We need a floor for the electronics bay of a small ducted drone, 2,000 a year. Measure from its centre.

It lies flat against the underside of a plastic guard. Four M2-tapped standoffs end there, on the x and y axes 27.7 mm out, and M2 screws with 3.8 mm heads come up from below at about 375 N each. It carries video and control boards on M2 squares of 16 and 20 mm, and on squares of 20 and 25.5 mm turned 45 degrees. The boards get warm, and their solder joints face the plate.

Four propeller ducts, 65.5 mm across, have their axes at (±39.6, ±39.6) mm, and nothing may cover them. On the ground the 260 g craft rests on the four screw heads.

The loads are small: 2.6 N of craft over four screw heads is 0.65 N each. What matters more is that bare solder joints cannot short on the plate, so I use phenolic laminate, which insulates. A head bears on about 7.5 mm², so 375 N gives 50 MPa, which the laminate carries.

It is a flat shape with through holes only, milled from 2 mm sheet in one set-up with no tooling.

The outline is a four-pointed star, with its points at the screws. Its hollow sides have a 38 mm radius and run nearly concentric with the ducts, at least 5 mm outside them. On the diagonals the edge is 17 mm from the centre, which leaves 1.7 mm of sheet outside the holes of the straight 20 mm square. A centre hole and four three-cornered vents let air reach the boards and save a little mass.

The part in build123d (millimetres):

```python
"""Bottom plate."""

from math import cos, radians, sin, tan
from build123d import *

POST_R = 27.7  # four standoffs round the bay
SIDE_POSTS = [(POST_R, 0), (-POST_R, 0)]
SPINE_POSTS = [(0, POST_R), (0, -POST_R)]
BAY_POSTS = SIDE_POSTS + SPINE_POSTS
M2_CLOSE = 2.2
BOARD_SQUARES, BOARD_DIAMONDS = (16, 20), (25.5, 26.5)  # M2 board patterns; the large ones stand at 45 degrees
BOTTOM_T = 2
BOTTOM_TIP_R, BOTTOM_TIP_ANGLE, BOTTOM_SIDE_R = 2.3, 21, 38
BOTTOM_BORE = 4.6
BOTTOM_VENT = [(4.2, 0, 2.5), (11.8, -7.6, 0.8), (11.8, 7.6, 0.8)]
BOTTOM_DIAMONDS = (BOARD_SQUARES[1], BOARD_DIAMONDS[0])  # at 45 degrees, a 29 mm video unit stands clear of the flared lips of the four ducts


def edge(point, heading, aside=0.0):
    """A straight edge with that heading, which passes so far to the left of the point."""
    return point[0] - aside * sin(radians(heading)), point[1] + aside * cos(radians(heading)), heading


def meet(a, b):
    """Where two edges cross."""
    run = ((b[0] - a[0]) * sin(radians(b[2])) - (b[1] - a[1]) * cos(radians(b[2]))) / sin(radians(b[2] - a[2]))
    return a[0] + run * cos(radians(a[2])), a[1] + run * sin(radians(a[2]))


def corners(*run):
    """Corners (x, y, radius) of a run of edge, radius, edge, radius, ..., edge."""
    return [(*meet(a, b), radius) for a, radius, b in zip(run[::2], run[1::2], run[2::2])]


def rounded(points):
    """The face inside corners (x, y, radius)."""
    if sum(a[0] * b[1] - a[1] * b[0] for a, b in zip(points, points[1:] + points[:1])) < 0:
        points = points[::-1]
    with BuildSketch(mode=Mode.PRIVATE) as sketch:
        with BuildLine():
            ends = []
            for before, (x, y, r), after in zip(points[-1:] + points, points, points[1:] + points[:1]):
                here = Vector(x, y)
                back, on = (Vector(before[:2]) - here).normalized(), (Vector(after[:2]) - here).normalized()
                reach = r / tan(radians(back.get_angle(on)) / 2)
                ends.append((here + back * reach, here + on * reach))
                if r:
                    TangentArc(*ends[-1], tangent=-back)
            for (_, start), (end, _) in zip(ends, ends[1:] + ends[:1]):
                if (end - start).length > 1e-6:
                    Line(start, end)
        make_face()
    return sketch.face()


def square(side):
    return [(sx * side / 2, sy * side / 2) for sx, sy in ((1, 1), (-1, 1), (-1, -1), (1, -1))]


def diamond(side):
    r = side * cos(radians(45))
    return [(r, 0), (0, r), (-r, 0), (0, -r)]


BOTTOM_HOLES = BAY_POSTS + [p for s in BOARD_SQUARES for p in square(s)] + [p for s in BOTTOM_DIAMONDS for p in diamond(s)]


def bottom_outline():
    run = []
    for way, post in zip((90, 0, -90, -180), (SPINE_POSTS[0], SIDE_POSTS[0], SPINE_POSTS[1], SIDE_POSTS[1])):
        run += [edge(post, way - BOTTOM_TIP_ANGLE, BOTTOM_TIP_R), BOTTOM_TIP_R,
                edge(post, way + 180 + BOTTOM_TIP_ANGLE, BOTTOM_TIP_R), BOTTOM_SIDE_R]
    return rounded(corners(*run, run[0]))


vent = rounded(BOTTOM_VENT)
with BuildPart() as plate:
    extrude(bottom_outline(), BOTTOM_T)
    with BuildSketch():
        Circle(BOTTOM_BORE / 2)
        with PolarLocations(0, 4):
            add(vent)
        with Locations(BOTTOM_HOLES):
            Circle(M2_CLOSE / 2)
    extrude(amount=BOTTOM_T, mode=Mode.SUBTRACT)

result = plate.part
```
